Under a camera drone's belly, this part receives the camera unit, which slides in from the front and comes off for packing.

Datum: the camera's turning axis, at the belly's flat underside.
- The unit's sliding shoe is 68 mm long, centred on the axis. Its two flanges are 1.4 mm thick, lie 0.2 mm below the belly and measure 50.4 mm over their edges. Between them the shoe hangs down and is 44 mm wide, widening at the bends.
- Pushed home, the shoe stops 34 mm behind the axis.
- There it meets a 14-way sprung connector, 20 mm wide, 6 mm long and 5.1 mm high, whose lowest face is 5.5 mm below the belly. Its leads go up through the belly.
- Screw bosses in the body, for 2.2 mm thread-forming screws: 28.7 mm to each side, 38 mm behind and 26 mm ahead of the axis.
- The skids' brackets stand on the belly from 32 mm to each side outward. Folded for packing, with the camera unit off, the skids' front legs cross 3.8 mm below the belly, from 12 mm behind to 9 mm ahead of the axis.
- Load: the unit weighs 0.18 kg; allow 20 N in a hard landing.
- A separate catch holds the unit in. 10,000 a year.

Closed grooves would need slides in the mould. The belly is flat, though, so it can be the grooves' upper side, and the dock becomes a flat U with steps along its inner edges.

Each step is 1.8 mm deep for the 1.4 mm flange, 0.2 mm of it above. The lips below are 1.7 mm thick and 46 mm apart, so each flange rests on 2.2 mm. With 10 N on a lip 68 mm long, the stress at its root is about 0.4 MPa. Each arm of the U also bends between its screws, 64 mm apart: 10 N x 64 mm / 8 = 80 N mm, which gives about 6 MPa. Both are low; wear and stiffness matter more, hence glass-filled nylon.

At the front each step widens by 0.75 mm, to lead the shoe in. At the back they end in a wall that stops it. Behind this a pocket holds the connector, with a window toward the shoe and 1.2 mm walls that hang below the U.

The U is 63.2 mm wide, which gives the four screws solid ground outside the steps.

The part in build123d (millimetres):

```python
"""Gimbal dock. A U whose lips and the belly above them make the shoe's slots."""

from build123d import *

DRAFT = 0.8  # degrees, on the U's outer edge
RIB_DRAFT = 0.5
WALL = 1.2  # round and under the connector
SMALL_CLEAR = 2.5
DOCK_X, DOCK_Y, DOCK_T, DOCK_SLOT, DOCK_CHANNEL_X, DOCK_LIP_X = 31.6, (-46, 34), 3.5, 1.8, 25.5, 23
DOCK_SCREWS = [(28.7, -38), (28.7, 26)]
SHOE_Y = 34
SHOE_Z = -6.9
SHOE_T = 1.4
CONTACTS, CONTACTS_Z = (20, 6, 5.1), SHOE_Z + SHOE_T  # 14 sprung contacts in two rows, 2.54 pitch


def both_sides(*places):
    return [(side * x, y) for x, y in places for side in (1, -1)]


def outline(*corners):
    """A sketch through corners (x, y) or (x, y, radius)."""
    area = sum(a[0] * b[1] - b[0] * a[1] for a, b in zip(corners, corners[1:] + corners[:1]))
    with BuildSketch() as flat:
        Polygon(*[corner[:2] for corner in corners[::1 if area > 0 else -1]], align=None)
        for x, y, *radius in corners:
            if radius:
                fillet(flat.vertices().sort_by_distance((x, y, 0))[0], radius[0])
    return flat.sketch


def panel(x0, x1, y0, y1, radius=0):
    return outline(*[(x, y, radius) if radius else (x, y) for x, y in ((x0, y0), (x1, y0), (x1, y1), (x0, y1))])


def prism(flat, root, tip, draft=0):
    """The sketch at height root, drawn in by the draft on its way to height tip."""
    with BuildPart() as solid:
        extrude(flat, amount=abs(tip - root), taper=draft)
        if tip < root:
            mirror(about=Plane.XY, mode=Mode.REPLACE)
    return solid.part.moved(Pos(0, 0, root))


def socket_plan(grow):
    return panel(-CONTACTS[0] / 2 - grow, CONTACTS[0] / 2 + grow, -SHOE_Y - CONTACTS[1] - grow, -SHOE_Y)


def dock_pockets():
    """The shoe's slots, with their lead-in, and the socket's pocket."""
    right = [(DOCK_CHANNEL_X, -SHOE_Y), (DOCK_CHANNEL_X, DOCK_Y[1] - 3), (DOCK_CHANNEL_X + 1, DOCK_Y[1] + 1)]
    with BuildPart() as pockets:
        add(prism(outline(*right, *[(-x, y) for x, y in reversed(right)]), 0, -DOCK_SLOT))
        add(prism(socket_plan(0.15), 0, CONTACTS_Z, RIB_DRAFT))
    return pockets.part


with BuildPart() as dock:
    add(prism(panel(-DOCK_X, DOCK_X, *DOCK_Y, 3), 0, -DOCK_T, DRAFT))
    add(prism(socket_plan(WALL + 0.15), -DOCK_T, CONTACTS_Z - WALL))
    add(prism(panel(-DOCK_LIP_X, DOCK_LIP_X, -SHOE_Y, DOCK_Y[1] + 1), 0, -DOCK_T), mode=Mode.SUBTRACT)
    add(dock_pockets(), mode=Mode.SUBTRACT)
    add(prism(panel(-CONTACTS[0] / 2, CONTACTS[0] / 2, -SHOE_Y - 1, -SHOE_Y), 0, CONTACTS_Z), mode=Mode.SUBTRACT)
    with Locations(*both_sides(*DOCK_SCREWS)):
        Hole(SMALL_CLEAR / 2)

result = dock.part
```
